This part carries a robot's cantilevered arm sideways along two level 20 mm shafts, 115 mm apart. Datum: the front shaft's axis, at the part's mid-length; distances run rearward and to the right.

- Bearings: ball bushings 32 mm across and 45 mm long, held by rings 28.3 mm apart. All bushings must lie within ±48 mm of mid-length.
- Arm: its beam's 8.5 mm wide foot sits 27.5 mm above the shafts, centred 13.75 mm left, and runs from 17 mm ahead to 93 mm behind. On a line 13.5 mm left it has M4 threads at 47 and 85 mm; 2.5 mm dowels at 37 and 72 mm.
- Belt anchor, hung below: M4 threads 14 mm either side, at 26.7 mm.
- Circuit board on top: M3 posts at −1.5 and 30.5 mm across, 60 and 102 mm back.
- Ribbon clamp below: M3 screws at 29 mm across, 48.5 and 79.5 mm back.
- Worst loads: 13 N m tipping forward, if the probe sticks; 27 N m about the vertical, if the arm's end strikes something.
- Room: 23 mm ahead, 138 mm behind, 22 mm below the shafts.
- 60 a year.

The arm's aim depends on how true the bores are to its seat, so I mill the part from one piece of 6061 and cut all three bores in one set-up.

Three bushings guide it. Two on the front shaft, 47.7 mm apart, take the turning moment: 27 N m/0.0477 m is about 570 N each. One on the rear shaft takes the tipping, 13 N m/0.115 m = 113 N. A fourth would only fight the others.

Each bushing sits in an ear 28.3 mm wide, so its two rings close on the ear's faces. The ears leave 4 mm under the 32 mm bores and end 20 mm below the shafts.

The plate above is 76 × 155 mm and 8 mm thick. The arm's screws come from below, in counterbores 4 mm deep, and the anchor's from above, in counterbores 4.5 mm deep. An M4 head is 4 mm high, and the arm's foot covers the anchor's left screw: at a depth of 4 mm, a counterbore cut 0.1 mm shallow would leave that head proud and tilt the arm. The extra 0.5 mm leaves 3.5 mm of plate under the anchor's heads. The dowel holes are reamed to 2.48 mm, so the pins stay in the carriage when the arm comes off. The board's threads are blind.

The part in FreeCAD (millimetres):

```python
"""Carriage. A plate with three ears for the ball bushings.

x runs to the right from mid-length, y rearward and z up; the front shaft's axis lies at y = 25, z = 212.
"""

import math
import FreeCAD as App
import Part
from FreeCAD import Vector

UP = Vector(0, 0, 1)
DOWN = Vector(0, 0, -1)
RIGHT = Vector(1, 0, 0)
SIDES = (-1, 1)
PITCH = {2: 0.4, 3: 0.5, 4: 0.7, 5: 0.8, 6: 1.0}
TAP_DRILL = {2: 1.6, 3: 2.5, 4: 3.3, 5: 4.2, 6: 5.0}
CLEARANCE = {3: 3.4, 4: 4.5}
COUNTERBORE = {3: 6, 4: 8}
DOWEL_TIGHT = 2.48
LEAD_IN = 0.3
T_OD = 15.4
BELT_T = 0.6
BELT_BACK = T_OD / 2 + BELT_T
BUSHING_D = 32
EAR_W = 28.3
SHAFT_Y = (25, 140)
SHAFT_Z = 212
X_BELT_Y = 66
CARRIAGE_U, CARRIAGE_W, CARRIAGE_T, EAR_R = -8.5, 76, 8, 20
EAR_X = (CARRIAGE_W - EAR_W) / 2
EARS = [(-EAR_X, SHAFT_Y[0]), (EAR_X, SHAFT_Y[0]), (-EAR_X, SHAFT_Y[1])]
ANCHOR_T = 12
ANCHOR_PITCH = 28
ANCHOR_Y = X_BELT_Y - BELT_BACK - ANCHOR_T / 2
RIBBON_Y = 89
BAR_PITCH = 31
CARRIAGE_BAR_X = 29
ARM_Z = 277.5
ARM_W = 57
ARM_WALL = 2
ROOM_U = ARM_W / 2 - ARM_WALL
SPINE_T = 8.5
SPINE_BACK = -ROOM_U  # left face of the spine, the arm's beam, from the arm's middle
SPINE_FACE = SPINE_BACK + SPINE_T
SPINE_U = SPINE_FACE - 4  # line of the screws in its edges
SEAT_W = -38
CARRIAGE_Z = ARM_Z + SEAT_W
SPINE_BOLT_Y = (72, 110)
SPINE_DOWEL_Y = (62, 97)
POSTS = [(u, y) for u in (-10, 22) for y in (85, 127)]


def slab(x, y, z):
    """A box between two values on each axis."""
    return Part.makeBox(x[1] - x[0], y[1] - y[0], z[1] - z[0], Vector(x[0], y[0], z[0]))


def point(d):
    """Length of a 118 degree drill's point."""
    return d / 2 / math.tan(math.radians(59))


def drilled(places, way, d, depth):
    """Cylinders that run from each place along way, into the part."""
    return [Part.makeCylinder(d / 2, depth, p, way) for p in places]


def reamed(places, way, d, depth):
    """A close through hole with a lead-in."""
    lead_ins = [Part.makeCone(d / 2 + LEAD_IN, d / 2, LEAD_IN, p, way) for p in places]
    return drilled(places, way, d, depth) + lead_ins


def tapped(places, way, m, depth):
    """A blind thread, and its tap drill three pitches deeper."""
    core, floor = TAP_DRILL[m], depth + 3 * PITCH[m]
    points = [Part.makeCone(core / 2, 0, point(core), p + way * floor, way) for p in places]
    return drilled(places, way, m, depth) + drilled(places, way, core, floor) + points


def counterbored(places, way, m, seat, depth):
    return drilled(places, way, COUNTERBORE[m], seat) + drilled(places, way, CLEARANCE[m], depth)


under = CARRIAGE_Z - CARRIAGE_T
anchor_screws = [Vector(s * ANCHOR_PITCH / 2, ANCHOR_Y, CARRIAGE_Z) for s in SIDES]
bar_holes = [Vector(CARRIAGE_BAR_X, RIBBON_Y + s * BAR_PITCH / 2, under) for s in SIDES]
spine_bolts = [Vector(SPINE_U - CARRIAGE_U, y, under) for y in SPINE_BOLT_Y]
spine_dowels = [Vector(SPINE_U - CARRIAGE_U, y, CARRIAGE_Z) for y in SPINE_DOWEL_Y]
posts = [Vector(u - CARRIAGE_U, y, CARRIAGE_Z) for u, y in POSTS]

carriage = slab((-CARRIAGE_W / 2, CARRIAGE_W / 2), (SHAFT_Y[0] - EAR_R, SHAFT_Y[1] + EAR_R), (under, CARRIAGE_Z))
for x, y in EARS:
    carriage = carriage.fuse(
        slab((x - EAR_W / 2, x + EAR_W / 2), (y - EAR_R, y + EAR_R), (SHAFT_Z - EAR_R, under))
    )
carriage = carriage.removeSplitter()

holes = reamed([Vector(-CARRIAGE_W / 2, y, SHAFT_Z) for y in SHAFT_Y], RIGHT, BUSHING_D, CARRIAGE_W)
holes += counterbored(spine_bolts, UP, 4, 4, CARRIAGE_T)
holes += reamed(spine_dowels, DOWN, DOWEL_TIGHT, CARRIAGE_T)
holes += counterbored(anchor_screws, DOWN, 4, 4.5, CARRIAGE_T)  # the arm's foot covers the left head, which must lie below the seat
holes += tapped(posts, DOWN, 3, 5)
holes += drilled(bar_holes, UP, 3, CARRIAGE_T)
for hole in holes:
    carriage = carriage.cut(hole)

result = carriage.removeSplitter()
Part.show(result)
```
